A robot joint's holding brake works on its motor shaft. This part turns with the shaft until a pin stops it, and then slips under friction.

1. The shaft is 32 mm in diameter and turns at up to 3,030 rpm. The part must be free to turn on it.
2. A bronze washer, 32.3 mm inside and 50 mm outside, presses on each face. The part slips at up to 6 Nm.
3. A hardened pin, 5 mm in diameter, comes in parallel to the shaft at 33 mm radius. Its tip stops 2.1 mm past the part's near face.
4. The pin must drop in at any shaft angle after at most a sixth of a turn.
5. Fixed posts stand around it. Stay within 80 mm diameter.
6. The friction faces run dry, and their friction must stay steady.
7. 15,000 are needed a year.

A catch within a sixth of a turn means six lugs. They are 6 mm wide and reach 35 mm radius, just past the pin's centre. Between two lugs the pin has about 41° of free travel, so it has time to drop in.

At 6 Nm the pin pushes with 6/0.033 = 182 N. Bending at the lug's root, 6 mm further in, is about 90 MPa in a section 6 x 2 mm. C45 carries that, and a hard skin protects the flanks from the pin. A catch at full speed is far harder. At 3,030 rpm the ring itself holds about 0.8 J, and a lug of tempered C45 gives way at about 1,500 N, so it bends by about 0.5 mm. The steel must therefore stay tough under its skin, and a ring that was caught at speed must be replaced. All corners are rounded to 1.2 mm, including the lug roots.

The ring is 2 mm thick, so the pin reaches right through it. The body is 54 mm across and supports the whole 50 mm washer. The 32.3 mm bore turns freely on the shaft.

The flat outline suits stamping at this volume. A phosphate coat won't do: without oil it hardly stops rust, and it rubs off the friction faces. Instead, the stamped ring is hardened and then tempered at about 600 °C, clamped flat, which gives the lugs their tough core. After that it is gas nitrocarburised at about 570 °C, which leaves the core as it is, then oxidised and left dry. This gives the lugs their hard skin, slows rust and stays on the friction faces.

CAD program (CadQuery, mm):

```python
"""Heavy brake ring."""

import cadquery as cq


class Sizes:
    def __init__(self, seat, star, lug):
        self.seat = seat
        self.star = star
        self.lug = lug


HEAVY = Sizes(seat=16, star=27, lug=35)
STAR = 2
LUGS = 6
BRAKE_PLAY = 0.15
h = HEAVY

ring = (
    cq.Workplane("XY")
    .circle(h.star)
    .extrude(STAR)
    .polarArray(h.lug - 6, 0, 360, LUGS)
    .rect(12, 6)
    .extrude(STAR)
    .edges("|Z")
    .fillet(1.2)
    .faces(">Z")
    .workplane(origin=(0, 0, STAR))
    .hole(2 * (h.seat + BRAKE_PLAY))
)

result = ring
```
